Four push keys are wanted for the menu of an indoor controller, each to close a tactile switch (1.8 N, 0.25 mm stroke) under a finger's push of 4 N at most, without rattling, in V-0 plastic. From the middle of the key row on the panel's front face (mm), the panel is 2 thick, with 8.2 square openings at ±4.8 and ±14.4 sideways and, on its back, two pegs of 1.5 diameter and 2.5 length, ±21.5 sideways and 6.9 up; the switches' 2.5 plungers end 5 behind the face, in holes of a steel wall that starts at 6. Everything must stay below 11.1 up, where the readout's opening begins, in front of a display 4 behind the face from 9 up, and clear of a lamp's 4.4 x 2.9 body centred 24.8 left and 10.2 up; 50,000 sets a year.

One moulding in PC-ABS V0 replaces four loose caps: the keys hang from a common spine above them. Each has two arms, 1.2 wide, 1.1 thick and 5 long. Two arms hold a key square in its opening, where one would let it twist. At 0.35 mm of movement they add about 1 N to the switch's 1.8, which stays under 4 N.

The spine's two end feet have holes of 1.45 for the 1.5 pegs, so the strip presses on and stays put. Feet between the keys and around the pegs reach from the panel's back to 0.1 mm short of the steel wall, which keeps the spine from giving way under a push.

Keys are 7.6 square, with 0.3 of gap all round, and stand 1 mm proud. They are hollow, with 1.2 mm walls, so they cool evenly. A 1.8 mm stem in each stops 0.1 short of its plunger, so that no switch is held pressed.

CAD program (CadQuery, mm):

```python
"""Key strip. Four keys on spring arms. The spine's feet stand between the panel and the steel wall.

The origin is the middle of the panel's lower front edge; x runs to the right, y to the rear, z up.
The middle of the key row, from which the brief measures, is at (-22.3, 0, 10.4).
"""

import cadquery as cq

STANDOFF_H = 4
PANEL_D = 6
WALL = 2
RIB = 1.2
DRAFT = 1
STACK = 0.3
WINDOW_AT = (-22.3, 28.2)
KEY, KEY_R, KEY_PITCH, KEY_Z, KEY_PROUD = 7.6, 1.3, 9.6, 10.4, 1
KEYS = [(WINDOW_AT[0] + (i - 1.5) * KEY_PITCH, KEY_Z) for i in range(4)]
ARM_W, ARM_T, ARM_PITCH, SPINE_Z, SPINE_H, KEY_GAP = 1.2, 1.1, 3.2, 19.2, 1.5, 0.1  # each key hangs on two spring arms
PEG_D, PEGS = 1.5, [(WINDOW_AT[0] + side * 21.5, 17.3) for side in (-1, 1)]  # for the key strip
STRIP_Y = WALL + STACK
DISPLAY_Y = PANEL_D + STANDOFF_H
SWITCH_H = 5


def front(y):
    """The plane at depth y, seen from the front."""
    return cq.Workplane("XZ", origin=(0, y, 0))


floor, foot_z = RIB - KEY_PROUD, PEGS[0][1]
gaps = [(x + KEY_PITCH / 2, foot_z) for x, _ in KEYS[:-1]]

key = cq.Sketch().rect(KEY, KEY).vertices().fillet(KEY_R)
pocket = cq.Sketch().rect(KEY - 2 * RIB, KEY - 2 * RIB).vertices().fillet(0.5)
feet = (
    cq.Sketch()
    .push(gaps)
    .rect(SPINE_H, 2 * SPINE_H)
    .reset()
    .push(PEGS)
    .circle(PEG_D / 2 + RIB)
    .reset()
)

strip = (
    front(STRIP_Y)
    .pushPoints(KEYS)
    .placeSketch(key)
    .extrude(STRIP_Y + KEY_PROUD, taper=DRAFT)
    .edges("<Y")
    .fillet(0.4)
)

# arms, spine, feet and stems
key_backs = front(STRIP_Y).pushPoints(KEYS).placeSketch(key).extrude(-ARM_T)
arms = (
    front(STRIP_Y)
    .pushPoints([(x + side * ARM_PITCH / 2, (KEY_Z + SPINE_Z) / 2) for x, _ in KEYS for side in (-1, 1)])
    .rect(ARM_W, SPINE_Z - KEY_Z)
    .extrude(-ARM_T)
)
stems = (
    front(STRIP_Y)
    .pushPoints([(x, (foot_z + SPINE_Z) / 2) for x, _ in gaps + PEGS])
    .rect(SPINE_H, SPINE_Z - foot_z)
    .extrude(-ARM_T)
)
spine = (
    front(STRIP_Y)
    .center(WINDOW_AT[0], SPINE_Z + SPINE_H / 2)
    .rect(PEGS[1][0] - PEGS[0][0] + SPINE_H, SPINE_H)
    .extrude(-ARM_T)
)
strip = strip.union(key_backs).union(arms).union(spine).union(stems)

strip = (
    strip.union(front(STRIP_Y).placeSketch(feet).extrude(STRIP_Y - WALL))
    .union(front(STRIP_Y).placeSketch(feet).extrude(STRIP_Y - PANEL_D + 0.1, taper=DRAFT))
    .cut(front(WALL).pushPoints(PEGS).circle((PEG_D - 0.05) / 2).extrude(-PANEL_D))
    .cut(
        front(STRIP_Y + ARM_T)
        .pushPoints(KEYS)
        .placeSketch(pocket)
        .extrude(STRIP_Y + ARM_T - floor, taper=DRAFT)
    )
    .union(
        front(floor)
        .pushPoints(KEYS)
        .circle(0.9)
        .extrude(floor - DISPLAY_Y + SWITCH_H + KEY_GAP, taper=DRAFT)
    )
)

result = strip.edges().filter(lambda e: abs(e.Center().y - floor) < 0.01).fillet(0.3)
```
